Between the underside of a welded boom and the machined pad that holds a hanging robot there is a gap of nominally 4 mm. It differs from corner to corner once the pad has been levelled. At each corner an M20 bolt passes through 22 mm holes in both plates and clamps them with about 100 kN; this part fills the gap around the bolt, and must keep the pad level under the robot's changing pull. Production is 160 a year.

What matters is a solid, flat path for the clamping force at each bolt, with a thickness that suits its own corner. A plain ring does this, and a loose one can be matched after the pad has been levelled: the gap is measured and the ring faced to it. The drawn thickness is the nominal 4 mm.

The hole is 22 mm, like those in the plates. The outside is 50 mm, which gives a bearing area of 1580 mm². At 100 kN that is 63 MPa, well below the yield of S235, so the ring does not settle and the bolt keeps its tension. The blank is laser-cut from 8 mm plate, which is quicker than parting rings off a bar when the faces are finished to measure anyway. Plate of the drawn 4 mm would leave nothing to face, and could not fill a corner where the gap comes out larger.

CAD program (CadQuery, mm):

```python
"""Pad spacer."""

import cadquery as cq

CLEAR = {3: 3.4, 4: 4.5, 5: 5.5, 6: 6.6, 8: 9, 10: 11, 12: 13.5, 16: 17.5, 20: 22}
M = 20
SPACER = (50, 4)  # the spacers are faced to the gaps measured with the pad levelled

d = SPACER[0]
hole = CLEAR[M]
length = SPACER[1]

result = cq.Workplane("XY").circle(d / 2).circle(hole / 2).extrude(length)
```
